At each end of a steel carriage block, 2.381 mm balls leave the rail's grooves and must turn back into the block. This part turns them: 100,000 a year. Heights are from the rail's foot, distances from its mid-plane.

- Block face: loaded balls at 6.2 out, 5.5 up; 2.6 mm return bores at 10.2, 5.5; locating holes 1.6 wide and 1.8 deep at 10.5, 10; M1.6 screws at 7, 10.7.
- Inner wall of each turn: a half spool, 3.0 in diameter and 3.2 high, centred at 8.2, 5.5, to be held firmly.
- Rail: 12 x 8, with ball grooves and a 0.9 mm slot behind each.
- A 0.6 mm wire runs in each slot, 4.45 out, then round the back of the turn at 4.2 mm centreline radius. A flat plate clamps it there.
- Grease arrives from behind through a 1.3 mm hole at 0, 10.5 and must reach both turns.

Balls travel at 0.5 m/s. Stay under 13 high and 27 wide, and 2.5 off the bed.

A ball weighs 0.055 g, so turning it at 0.5 m/s on a 2 mm radius takes only 0.007 N. Acetal is strong enough, slides well and can be injection moulded, drawn along the rail.

The turns open toward the block. Their outer wall has a 3.3 mm radius and the wire's seat begins at 3.9, which leaves 0.6 mm between. The 4.5 mm thickness puts the wire flush with the back, where the plate can clamp it.

A scoop of 1 mm radius reaches into each groove, about 0.19 mm clear of it, and lifts the balls out. Its 0.6 mm tongue runs in the slot between wire and balls.

Pegs of 1.68 mm press into the block, and the spools' seats are 0.08 mm tight, so that the balls meet no step. A channel 0.6 mm wide and 0.4 deep takes grease to both turns. Pockets 3.2 mm deep core out the thick places, and the outside has 0.5° of draft.

The part in FreeCAD (millimetres):

```python
"""End cap. The joint face lies at y = 0, the back toward -y."""

import math

import FreeCAD as App
import Part
from FreeCAD import Vector

RAIL_W = 12
RAIL_H = 8
SLOT_W, SLOT_FLOOR = 0.9, 4  # relief for the retaining wire
TRACK_X, TRACK_Z = 6.2, 5.5  # centre of the loaded balls
TURN_R, PASSAGE_D = 2, 2.6  # turns and return bores
TURN_X = TRACK_X + TURN_R
FOOT_CHAMFER = 0.8
THROAT_R = 0.5
SCREW_X = 7
SCREW_Z = 10.7
PEG_X = 10.5
PEG_Z = 10
PEG_HOLE = 1.6
CAP_T, CAP_W, CAP_TOP, CAP_FOOT, CAP_TOP_CHAMFER, DRAFT = 4.5, 25.6, 12.6, 3.1, 0.4, 0.5
RAIL_GAP, SCOOP_R, SCOOP_TIP = 0.25, 1, 1.8
TONGUE_TIP = 0.8  # each scoop's tongue runs in the rail's slot and begins clear of the balls' path
PRESS = 0.08  # pegs in the block and guides in the cap
SCREW_HOLE, PEG_D, PEG_L, PEG_LEAD = 1.8, PEG_HOLE + PRESS, 1.2, 0.2
OIL_Z, OIL_D, OIL_W, OIL_DEPTH, OIL_BEND_R = 10.5, 1.3, 0.6, 0.4, 0.8
OIL_WAY = [(0, OIL_Z), (3, OIL_Z), (10.5, 7.7), (10.5, TRACK_Z)]  # past the guide, into the turn's mouth
POCKETS = [(3.4, 10.4, 3.8, 2.4), (10.2, 9.6, 3, 4)]  # coring from the back: x, z, width, height
POCKET_DEPTH, POCKET_R = 3.2, 0.8
GUIDE_R, GUIDE_H = 1.5, 3.2
WIRE_D = 0.6
WIRE_BEND_R = 1.5
WIRE_X = SLOT_FLOOR + SLOT_W / 2
WIRE_SEAT_R, WIRE_SEAT_DEPTH = CAP_T - WIRE_D, 2  # the seat runs out through the cap's side
SIDES = (-1, 1)

ORIGIN = Vector(0, 0, 0)
ACROSS = Vector(1, 0, 0)
BACK = Vector(0, -1, 0)  # from the joint face into the cap
UP = Vector(0, 0, 1)


def pair(x, *rest):
    """A place and its mirror image across the rail."""
    return [(side * x, *rest) for side in SIDES]


def end_outline(y=0, inset=0):
    """The cap's outline at y, drawn in by inset."""
    x = CAP_W / 2 - inset
    foot, top = CAP_FOOT + inset, CAP_TOP - inset
    foot_leg = FOOT_CHAMFER - inset * (2 - math.sqrt(2))
    top_leg = CAP_TOP_CHAMFER - inset * (2 - math.sqrt(2))
    points = [
        (-x + foot_leg, foot), (x - foot_leg, foot),
        (x, foot + foot_leg), (x, top - top_leg),
        (x - top_leg, top), (-x + top_leg, top),
        (-x, top - top_leg), (-x, foot + foot_leg),
    ]
    return Part.makePolygon([Vector(px, y, pz) for px, pz in points + points[:1]])


def rounded_rectangle(centre, width, height, radius):
    """A wire parallel to the joint face."""
    x, z = width / 2 - radius, height / 2 - radius
    corners = []
    for start, cx, cz in ((0, x, z), (90, -x, z), (180, -x, -z), (270, x, -z)):
        angles = [math.radians(start + step) for step in (0, 45, 90)]
        corners.append([
            centre + Vector(cx + radius * math.cos(a), 0, cz + radius * math.sin(a)) for a in angles
        ])
    edges = []
    for corner, following in zip(corners, corners[1:] + corners[:1]):
        edges.append(Part.Arc(*corner).toShape())
        edges.append(Part.LineSegment(corner[2], following[0]).toShape())
    return Part.Wire(edges)


def oil_way():
    """One oil way, with its bends rounded about the centre line."""
    points = [Vector(x, 0, z) for x, z in OIL_WAY]
    normals = []
    for a, b in zip(points, points[1:]):
        run = b - a
        normals.append(Vector(-run.z / run.Length, 0, run.x / run.Length))
    outer, inner = [], []
    for point, a, b in zip(points, normals[:1] + normals, normals + normals[-1:]):
        offset = (a + b) * (OIL_W / 2 / (1 + a.dot(b)))
        outer.append(point + offset)
        inner.append(point - offset)
    outline = Part.makePolygon(outer + inner[::-1] + outer[:1])
    way = Part.Face(outline).extrude(BACK * OIL_DEPTH)
    for line, radius in ((outer, OIL_BEND_R + OIL_W / 2), (inner, OIL_BEND_R - OIL_W / 2)):
        middles = [point + BACK * (OIL_DEPTH / 2) for point in line[1:-1]]
        bends = [e for e in way.Edges if any((e.CenterOfMass - m).Length < 1e-3 for m in middles)]
        way = way.makeFillet(radius, bends)
    return way


def cap_channels():
    """What is sunk into the cap's joint face: turns, guide seats, room before the scoops, oil ways."""
    guide_x, guide_z, bore_z = TURN_X - GUIDE_R, (GUIDE_H - PRESS) / 2, PASSAGE_D / 2
    points = [
        Vector(x, 0, TRACK_Z + z)
        for x, z in (
            (TRACK_X, bore_z), (guide_x, bore_z), (guide_x, guide_z), (TURN_X, guide_z),
            (TURN_X, -guide_z), (guide_x, -guide_z), (guide_x, -bore_z), (TRACK_X, -bore_z),
        )
    ]
    bore = Part.Arc(points[-1], Vector(TRACK_X - PASSAGE_D / 2, 0, TRACK_Z), points[0]).toShape()
    profile = Part.Face(Part.Wire(Part.makePolygon(points).Edges + [bore]))
    turn = profile.revolve(Vector(TURN_X, 0, 0), UP, 180)

    room = Part.makeCylinder((SCOOP_R + PASSAGE_D / 2) / 2, SCOOP_TIP, Vector(TRACK_X, 0, TRACK_Z), BACK)
    room = room.common(Part.makeBox(
        PASSAGE_D, SCOOP_TIP, PASSAGE_D / 2,
        Vector(TRACK_X - PASSAGE_D / 2, -SCOOP_TIP, TRACK_Z + WIRE_D / 2),
    ))
    tongue_room = Part.makeBox(
        TRACK_X - WIRE_X, TONGUE_TIP, WIRE_D, Vector(WIRE_X, -TONGUE_TIP, TRACK_Z - WIRE_D / 2)
    )
    channels = turn.multiFuse([room, tongue_room, oil_way()])
    return channels.fuse(channels.mirror(ORIGIN, ACROSS)).removeSplitter()


draw = CAP_T * math.tan(math.radians(DRAFT))
cap = Part.makeLoft([end_outline(), end_outline(-CAP_T, draw)], True, True)

throat_w, throat_h = RAIL_W + 2 * RAIL_GAP, 2 * (RAIL_H + RAIL_GAP)
throat = Part.makeLoft([
    rounded_rectangle(ORIGIN, throat_w, throat_h, THROAT_R),
    rounded_rectangle(BACK * CAP_T, throat_w + 2 * draw, throat_h + 2 * draw, THROAT_R + draw),
], True, True)
cap = cap.cut(throat)

# the scoops reach into the rail's grooves
scoops = [
    Part.makeCone(SCOOP_R, SCOOP_R - draw, CAP_T, Vector(x, 0, z), BACK)
    for x, z in pair(TRACK_X, TRACK_Z)
]
cap = cap.multiFuse(scoops).removeSplitter()

# and their tongues into its slots, between wire and balls
tongue_x = WIRE_X + WIRE_D / 2
wire_z = TRACK_Z - WIRE_D / 2
tongue = Part.makeBox(TURN_X - tongue_x, CAP_T, WIRE_D, Vector(tongue_x, -CAP_T, wire_z))
tongue = tongue.common(Part.makeCylinder(WIRE_SEAT_R, WIRE_D, Vector(TURN_X, 0, wire_z)))
bend = [e for e in tongue.Edges if e.BoundBox.XMax < tongue_x + 0.01 and e.BoundBox.YMax < -0.01]
tongue = tongue.makeFillet(WIRE_BEND_R - WIRE_D / 2, bend)
cap = cap.multiFuse([tongue, tongue.mirror(ORIGIN, ACROSS)]).removeSplitter()

cap = cap.cut(cap_channels())

# the wires' seats, round the backs of the turns
seats = Part.makeBox(
    CAP_W, 2 * WIRE_SEAT_DEPTH, WIRE_D, Vector(-CAP_W / 2, -CAP_T - WIRE_SEAT_DEPTH, wire_z)
)
for x, z in pair(TURN_X, wire_z):
    seats = seats.cut(Part.makeCylinder(WIRE_SEAT_R, WIRE_D, Vector(x, 0, z)))
cap = cap.cut(seats)

pocket_draw = POCKET_DEPTH * math.tan(math.radians(2 * DRAFT))
floor_y = POCKET_DEPTH - CAP_T
for x, z, width, height in POCKETS:
    for px, pz in pair(x, z):
        pocket = Part.makeLoft([
            rounded_rectangle(Vector(px, -CAP_T, pz), width, height, POCKET_R),
            rounded_rectangle(
                Vector(px, floor_y, pz),
                width - 2 * pocket_draw, height - 2 * pocket_draw, POCKET_R - pocket_draw,
            ),
        ], True, True)
        floor = [e for e in pocket.Edges if e.CenterOfMass.y > floor_y - 0.01]
        cap = cap.cut(pocket.makeFillet(POCKET_R / 2, floor))

for x, z in pair(SCREW_X, SCREW_Z):
    cap = cap.cut(Part.makeCylinder(SCREW_HOLE / 2, CAP_T, Vector(x, 0, z), BACK))
cap = cap.cut(Part.makeCylinder(OIL_D / 2, CAP_T, Vector(0, 0, OIL_Z), BACK))

pegs = []
for x, z in pair(PEG_X, PEG_Z):
    peg = Part.makeCylinder(PEG_D / 2, PEG_L, Vector(x, 0, z), Vector(0, 1, 0))
    pegs.append(peg.makeChamfer(PEG_LEAD, [e for e in peg.Edges if e.CenterOfMass.y > PEG_L - 0.01]))
cap = cap.multiFuse(pegs).removeSplitter()

result = cap
Part.show(result)
```
